Three nested wave springs, 34 mm inside and 41 mm outside, preload the rear bearings of a fast spindle, and this piece passes their force to the first bearing's outer ring. It works in a 42.02 mm bore. From the bore's end lip to the bearing there are 5 mm, of which the springs need 3.0 mm to give their 390 N; together they change by 355 N per millimetre. The outer ring is 42 mm in diameter. The inner ring, 28 mm across, turns at up to 21,000 rpm and must not be touched. The bearing creeps about 0.1 mm as the shaft warms. We build 1,500 spindles a year, each with one.

Wave springs touch only at their crests, and pressing straight on a bearing ring they would load it at a few points. A stiff, hard washer spreads that force, so I cut it by laser from hard spring-steel strip.

It is nominally 2 mm thick, the 5 mm of room less the springs' 3. Thickness is also the adjustment: 0.1 mm of error in the stack changes the preload by 35 N, about 9%. Grinding the washer to the measured room takes that out, and it is the cheapest piece in the stack to grind. Grinding can only thin it, and the program draws it finished at 2 mm, so the blank must be cut from 2.5 mm strip: that leaves 0.5 mm to grind off at the nominal room, and enough thickness where the room is over 5 mm.

The outside is 41.6 mm. With 0.42 mm of play in the bore it follows the creeping bearing without jamming, and is still wider than the springs. The 35 mm bore stays at least 3 mm away from the turning inner ring all round.

CAD program (build123d, mm):

```python
"""Thrust washer."""

from build123d import *

WASHER_D = 41.6
WASHER_BORE = 35
WASHER_T = 2


def section(*corners):
    """Half section to revolve, through (diameter, z) corners."""
    with BuildSketch(Plane.XZ) as half:
        with BuildLine():
            Polyline([(d / 2, z) for d, z in corners], close=True)
        make_face()
    return half.sketch


def band(bore, d, z, width):
    return section((bore, z), (d, z), (d, z + width), (bore, z + width))


bore = WASHER_BORE
d = WASHER_D
length = WASHER_T
edge = 0

with BuildPart() as tube:
    revolve(band(bore, d, 0, length))
    if edge:
        chamfer(tube.edges().filter_by(GeomType.CIRCLE), edge)

result = tube.part
```
